This is the upright core of the column in a benchtop plate-handling arm, 120 a year; it stands on a foot plate with four M6 screws from below, 14.3 mm either side of centre and 18 and 42 mm behind its front face. The front carries a 20 mm wide, 696 mm long guide rail (twelve M5 screws at 60 mm, the first 104 mm up), which must be set straight. A 15 mm wide toothed belt runs down 13 to 17 mm behind that face and turns round an 18 mm wide, 56 mm idler whose axis is 10 mm ahead of the face and 30 mm up. Two head plates grip its sides, 40 mm apart, with M5 screws 752 and 778 mm up; the wheel above them leaves 800 mm of height, and 70 mm of depth is free. The front also takes the idler's fork (four M4 screws, 15 mm either side of centre, 48 and 61 mm up) and a stop block at each end of the rail (two M4 each, 5.5 mm either side, 80 and 788 mm up). The back takes the rear cover (M5, 13 mm either side, 200, 580 and 720 mm up), two gussets (M5, 13 mm either side, 25 and 105 mm up), a drive board (M3 on the centre line, 401 and 443 mm up) and a shunt regulator (M3 on the centre line, 455 and 493 mm up). An energy chain is screwed to the left side, at -x (two M3, 5 mm behind the front face, 12 and 32 mm up). The arm tilts it with 21 N m at up to 668 mm and twists it with 15 N m.

The belt has to pass down the middle for the full height, and a hollow that long can't sensibly be milled. I extrude the section in 6063-T6, saw it to 794 mm and mill the rest; 120 pieces use about 95 m a year.

The outside is 40 x 60 mm once milled; it is extruded 62 mm deep, with a 12 mm front wall, so that the edge for the rail can be left standing. The hollow is 19.2 mm wide, which leaves the belt 2.1 mm each side, and its front and rear walls are 10 mm thick, enough for the rail's M5 threads. The second moment is about 604,000 mm⁴, so 21 N m over 668 mm turns the top by only 0.34 mrad.

Four 5 mm cores in the section are ready to be tapped for the foot screws. A notch in the front wall, 62 mm high, lets the idler reach in. The front is milled flat but leaves an edge 1.5 mm high, against which the rail is pushed straight. Two dowel holes in the foot fix its position, and two in each side locate the head plates. Those in the sides stop 10 mm deep, as the dowels go in only 6 mm. Drilled right through, the front one, 765 mm up, would cross the rail's top screw hole at 764 mm, and leave that screw 4 mm of whole thread where the others have 7 mm.

The part in CadQuery (millimetres):

```python
"""Spine, upright: its foot lies on z = 0 and its front face on y = 58, with +y to the rear and x = 0 on its centre."""

import cadquery as cq

PITCH = {2: 0.4, 2.5: 0.45, 3: 0.5, 4: 0.7, 5: 0.8, 6: 1, 8: 1.25}
LEAD_IN = 0.4
SLIP = 0.02
PRESS = 0.02
DOWEL = 4
SPINE_W, SPINE_FRONT, SPINE_REAR, SPINE_H, SPINE_WALL = 40, 58, 118, 794, 10
SPINE_HOLLOW, SPINE_BULGE, SPINE_NOTCH_H = 19.2, (32, 10), 62
SPINE_PORTS, SPINE_DOWELS = [(s * 14.3, y) for s in (1, -1) for y in (76, 100)], [(15, 64, 0), (-15, 112, 0)]
GUIDE_W = 20
GUIDE_L = 696
GUIDE_PITCH = 60
GUIDE_HOLES = 12
GUIDE_SHOULDER = (3, 1.5)  # width and height of the milled edge that the rail is set against
STOP_BLOCK = (SPINE_W, 29, 12)
STOP_BLOCK_SCREW_PITCH = 11
GUIDE_Z = SPINE_H - STOP_BLOCK[2] - GUIDE_L / 2
GUIDE_ZS = [GUIDE_Z + GUIDE_PITCH * (k - (GUIDE_HOLES - 1) / 2) for k in range(GUIDE_HOLES)]
PULLEY_Y = 48
IDLER_Z = 30
LIFT_SPAN = 810
FORK_SCREW_X = 15
FORK_SCREWS = [(s * FORK_SCREW_X, z) for s in (1, -1) for z in (18, 31)]
REAR_SCREW_X = 13
REAR_SCREW_ZS = (200, 580, 720)
DRIVE_Z = 422
SHUNT_BASE = (46, 2)
SHUNT_PITCH = 38
SHUNT_Z = 52
CHAIN_FOOT = (SPINE_FRONT + 5, 32)
CHAIN_SCREW_PITCH = 20
GUSSET_SCREW_ZS = (25, 105)
DRIVE_BOARD_PITCH = 42
HEAD_Z = IDLER_Z + LIFT_SPAN
HEAD_PLATE_SCREWS, HEAD_PLATE_DOWELS = [(y, z) for y in (15, 65) for z in (-88, -62)], [(16, -75), (64, -75)]
DOWN = (0, 0, -1)
RIGHT = (1, 0, 0)
LEFT = (-1, 0, 0)
REAR = (0, 1, 0)
FRONT = (0, -1, 0)


def grid(pitch_x, pitch_y, z, x=0, y=0):
    return [(x + i * pitch_x / 2, y + j * pitch_y / 2, z) for i in ((1, -1) if pitch_x else (0,)) for j in ((1, -1) if pitch_y else (0,))]


def drilled(body, out, points, diameter, depth):
    """A hole at each point, from a face that looks along out."""
    holes = [cq.Solid.makeCylinder(diameter / 2, depth, cq.Vector(*p), cq.Vector(*out) * -1) for p in points]
    return body.cut(cq.Compound.makeCompound(holes))


def tapped(body, out, points, size, depth):
    """A blind thread, with the tap drill three pitches deeper."""
    body = drilled(body, out, points, size, depth)
    return drilled(body, out, points, round(size - PITCH[size], 1), depth + 3 * PITCH[size])


def coned(body, out, points, mouth, throat):
    cones = [cq.Solid.makeCone(mouth / 2, throat / 2, (mouth - throat) / 2, cq.Vector(*p), cq.Vector(*out) * -1) for p in points]
    return body.cut(cq.Compound.makeCompound(cones))


def seat(body, out, points, diameter, depth):
    """A bored or reamed seat with its lead-in."""
    body = drilled(body, out, points, diameter, depth)
    return coned(body, out, points, diameter + 2 * LEAD_IN, diameter)


def mirrored(half):
    return [*half, *[(-x, y) for x, y in half[::-1]]]


CHAIN_SCREWS = [(-SPINE_W / 2, CHAIN_FOOT[0], CHAIN_FOOT[1] - dz) for dz in (0, CHAIN_SCREW_PITCH)]


def spine_hollow():
    """The belt's rear run goes down inside it."""
    middle, (bulge, bulge_l) = (SPINE_FRONT + SPINE_REAR) / 2, SPINE_BULGE
    half = [(SPINE_HOLLOW / 2, SPINE_FRONT + SPINE_WALL), (SPINE_HOLLOW / 2, middle - bulge_l / 2 - 2), (bulge / 2, middle - bulge_l / 2)]
    return mirrored([*half, *[(x, 2 * middle - y) for x, y in half[::-1]]])


REAR_SCREWS = [(s * REAR_SCREW_X, z) for s in (1, -1) for z in REAR_SCREW_ZS]
GUSSET_SCREWS = [(s * REAR_SCREW_X, z) for s in (1, -1) for z in GUSSET_SCREW_ZS]
STOP_BLOCK_ZS = [GUIDE_Z + s * (GUIDE_L + STOP_BLOCK[2]) / 2 for s in (-1, 1)]
STOP_BLOCK_SCREWS = grid(STOP_BLOCK_SCREW_PITCH, 0, STOP_BLOCK[1])
DRIVE_BOARD_HOLES = grid(0, DRIVE_BOARD_PITCH, 0)
SHUNT_SCREWS = grid(0, SHUNT_PITCH, SHUNT_BASE[1], y=SHUNT_Z)


def make_spine():
    hollow = cq.Workplane("XY").polyline(spine_hollow()).close().extrude(SPINE_H)
    ports = cq.Workplane("XY").pushPoints(SPINE_PORTS).circle(2.5).extrude(SPINE_H)
    spine = (
        cq.Workplane("XY")
        .box(SPINE_W, SPINE_REAR - SPINE_FRONT, SPINE_H, centered=(True, False, False))
        .translate((0, SPINE_FRONT, 0))
        .cut(hollow)
        .cut(ports)
    )
    # the front is milled flat, and leaves this edge standing
    shoulder = (
        cq.Workplane("XY")
        .box(*GUIDE_SHOULDER, GUIDE_L - 2, centered=(False, False, True))
        .translate((GUIDE_W / 2, SPINE_FRONT - GUIDE_SHOULDER[1], GUIDE_Z))
    )
    spine = spine.union(shoulder)
    spine = seat(spine, DOWN, SPINE_DOWELS, DOWEL + SLIP, 7)
    notch = (
        cq.Workplane("XZ", origin=(0, SPINE_FRONT, 0))
        .rect(SPINE_HOLLOW, 2 * SPINE_NOTCH_H)
        .extrude(-SPINE_WALL)
        .edges("|Y")
        .fillet(5.5)
    )
    spine = spine.cut(notch)
    spine = drilled(spine, DOWN, [(x, y, 0) for x, y in SPINE_PORTS], 6, 16)
    spine = drilled(spine, FRONT, [(0, SPINE_FRONT, z) for z in GUIDE_ZS], 5, SPINE_WALL)
    spine = tapped(spine, FRONT, [(x, SPINE_FRONT, IDLER_Z + z) for x, z in FORK_SCREWS], 4, 9.5)
    spine = drilled(spine, FRONT, [(x, SPINE_FRONT, z) for x, _, _ in STOP_BLOCK_SCREWS for z in STOP_BLOCK_ZS], 4, SPINE_WALL)
    spine = tapped(spine, REAR, [(x, SPINE_REAR, z) for x, z in REAR_SCREWS + GUSSET_SCREWS], 5, 9.5)
    spine = tapped(spine, REAR, [(0, SPINE_REAR, DRIVE_Z + z) for _, z, _ in DRIVE_BOARD_HOLES + SHUNT_SCREWS], 3, 5.5)
    spine = tapped(spine, LEFT, CHAIN_SCREWS, 3, 6.5)
    for side, out in ((1, RIGHT), (-1, LEFT)):
        spine = tapped(spine, out, [(side * SPINE_W / 2, PULLEY_Y + y, HEAD_Z + z) for y, z in HEAD_PLATE_SCREWS], 5, 11.5)
        spine = seat(spine, out, [(side * SPINE_W / 2, PULLEY_Y + y, HEAD_Z + z) for y, z in HEAD_PLATE_DOWELS], DOWEL - PRESS, 10)  # they stop short of the rail's top screw
    return spine


result = make_spine()
```
